The fixed centre of a drone's outrunner motor, which carries stator and bearings. Heights count from its mounting face.

- It is mounted on a 2 mm plate with four M3 x 8 screws from below, on a 30 mm circle.
- The stator has a 20 mm bore and is 12 mm high, with its underside at 10 mm. Its coils start 15.5 mm from the axis and hang down to 7 mm.
- Two 696 bearings (6 x 15 x 5 mm) lie at 3 to 8 and 18 to 23 mm. A shim and circlip turn below the lower one.
- The rotor is 60 mm across, and its skirt ends at 7.5 mm.
- Three leads, 9.4 mm wide together in their sleeve, leave sideways at 4.6 mm, midway between two screws.
- Thrust of 44 N pulls the lower bearing upward; torque peaks at 1.1 N m.
- Cooling air must enter from below.
- 400 a year.

Both bearing seats and the stator seat must share one axis, so this is a turned part, in 6061 aluminium to carry the stator's heat into the plate.

The bearings sit in 15.02 mm seats with retaining compound, against shoulders left by a 12.5 mm bore between them. The lower shoulder is above its bearing, so thrust presses metal on metal and the bond isn't asked to hold it. Below that bearing, 3 mm of open bore gives shim and circlip room.

The stator slides onto a 19.94 mm seat and rests on a 23 mm shoulder, inside the coils. A 60 mm flange closes the motor underneath. Its top is at 6.5 mm, which clears the coils by 0.5 mm and the rotor by 1 mm.

The foot is 40 mm across and lifts the flange 4 mm off the plate. Eleven 6 mm holes outside the foot draw air through that gap. A 10 mm slot takes the twelfth place, for the leads. The screws get 6 mm of thread.

The part in CadQuery (millimetres):

```python
"""Motor base."""

import math
import cadquery as cq

M3 = 3
LEAD_IN = 0.3
RING_FILLET = 2.5
MOTOR_D = 60
FOOT_D, FOOT_H, FLANGE_TOP, FOOT_CIRCLE = 40, 4, 6.5, 30
BASE_VENT_D, BASE_VENT_R, BASE_VENTS = 6, 24.5, range(30, 360, 30)
LEAD_SLOT_W = 10
LEAD_SLOT_FROM = 20.5
BEARING_D = 15
BEARING_W = 5
LOWER_BEARING_Z, BASE_BORE = 3, 12.5
SEAT_PLAY = 0.02
STATOR_Z = 10
STATOR_BORE = 20
STATOR_SHOULDER_D = 23
BASE_H = 23
BOND = 0.06  # on diameter, for retaining compound


def turned(angle, x, y):
    c, s = math.cos(math.radians(angle)), math.sin(math.radians(angle))
    return (x * c - y * s, x * s + y * c)


FOOT_SCREWS = [turned(45 + 90 * i, FOOT_CIRCLE / 2, 0) for i in range(4)]


def half_section(points):
    """The section of a turned piece, from (radius, z) corners."""
    return cq.Workplane("XZ").polyline(points).close()


SEAT_R, HOUSING_R = (STATOR_BORE - BOND) / 2, (BEARING_D + SEAT_PLAY) / 2
UPPER_BEARING_Z = BASE_H - BEARING_W
BASE_OUTSIDE = [(FOOT_D / 2 - LEAD_IN, 0), (FOOT_D / 2, LEAD_IN), (FOOT_D / 2, FOOT_H), (MOTOR_D / 2, FOOT_H), (MOTOR_D / 2, FLANGE_TOP), (STATOR_SHOULDER_D / 2, FLANGE_TOP),
                (STATOR_SHOULDER_D / 2, STATOR_Z), (SEAT_R, STATOR_Z), (SEAT_R, BASE_H - LEAD_IN), (SEAT_R - LEAD_IN, BASE_H)]
BASE_UPPER_SEAT = [(HOUSING_R + LEAD_IN, BASE_H), (HOUSING_R, BASE_H - LEAD_IN), (HOUSING_R, UPPER_BEARING_Z), (BASE_BORE / 2, UPPER_BEARING_Z)]
BASE_LOWER_SEAT = [(BASE_BORE / 2, LOWER_BEARING_Z + BEARING_W), (HOUSING_R, LOWER_BEARING_Z + BEARING_W), (HOUSING_R, LEAD_IN), (HOUSING_R + LEAD_IN, 0)]

base = half_section(BASE_OUTSIDE + BASE_UPPER_SEAT + BASE_LOWER_SEAT).revolve(360, (0, 0, 0), (0, 1, 0))

screws = cq.Workplane("XY").pushPoints(FOOT_SCREWS).circle(M3 / 2).extrude(FLANGE_TOP)  # tapped M3
vents = (
    cq.Workplane("XY")
    .pushPoints([turned(a, BASE_VENT_R, 0) for a in BASE_VENTS])
    .circle(BASE_VENT_D / 2)
    .extrude(FLANGE_TOP)
)
lead_slot = (
    cq.Workplane("XY")
    .center(LEAD_SLOT_FROM + MOTOR_D / 4, 0)
    .rect(MOTOR_D / 2, LEAD_SLOT_W)
    .extrude(FLANGE_TOP)
    .edges("|Z")
    .fillet(RING_FILLET)
)

result = base.cut(screws).cut(vents).cut(lead_slot)
```
